Background: the forearms of a clockwork figure are light hollow shells. Each needs a lever at the elbow that carries the shell and is pulled by a wire to raise it. Both elbows take the same lever, 120 a year.

From the elbow's axis:

- Pivot bush: brass, with a 5.85 mm spigot.
- Forearm: a slot 6.3 mm wide and 1.8 mm thick, in the lever's plane. It runs from 16 to 26 mm and is open at both ends.
- Wire: looped on a pin with a 2.04 mm shank, 12 mm out, 29° from the forearm's direction. At one of the two elbows it leaves 30° out of the lever's plane.
- Normal pull on the wire: 2.1 N.
- Someone pressing the hand down: 89 N in the wire.
- Someone pushing the hand sideways: 10 N, 110 mm out, square to the lever's plane.

The sideways push governs, because it bends a thin plate across its weak way. At the pivot it makes 10 × 110 = 1100 N mm. Beside the 6 mm bore only 4 mm of metal is left, and a 1.52 mm plate there sees 1100 / 1.54 = 714 MPa, if the soldered bush gives no help. Mild steel would stay bent; spring steel springs back. I cut the lever flat by laser.

The tongue for the forearm is 6 mm wide and ends at 26 mm, where the slot ends. It sees about 455 MPa where it leaves the 10 mm hub. The slot leaves 0.15 mm on every side for glue.

The wire's arm is 5.6 mm wide. Where the wire slants, 89 × sin 30° = 44 N bends it out of its plane. At the hub's edge that makes 44 × 7 = 308 N mm, or 143 MPa, which is harmless. The pin's hole is reamed to 2 mm for a press fit, and the bore leaves a gap for soft solder.

The part in OpenSCAD (millimetres):

```openscad
// Elbow lever.

$fn = 96;

THIN = 1.52;
BUSH_SPIGOT = 6;
PIN_D = 2;
LEVER_EYE = 3;
ARM_LEVERS = [12, 13];
ELBOW_PIN = ARM_LEVERS[0] * [cos(151), sin(151)];
TONGUE = [16, 26];
TONGUE_W = 6;
eps = 0.01;

// A strip with round ends, from a to b.
module bar(a, b, width) {
    d = b - a;
    translate(a)
        rotate(atan2(d[1], d[0]))
            hull() {
                circle(d = width);
                translate([norm(d), 0]) circle(d = width);
            }
}

difference() {
    linear_extrude(height = THIN)
        union() {
            circle(r = 5);
            bar([0, 0], [TONGUE_W / 2 - TONGUE[1], 0], TONGUE_W);
            bar([0, 0], ELBOW_PIN, 2 * LEVER_EYE - 0.4);
        }
    translate([0, 0, -eps])
        cylinder(d = BUSH_SPIGOT, h = THIN + 2 * eps);
    translate([ELBOW_PIN[0], ELBOW_PIN[1], -eps])
        cylinder(d = PIN_D, h = THIN + 2 * eps);
}
```
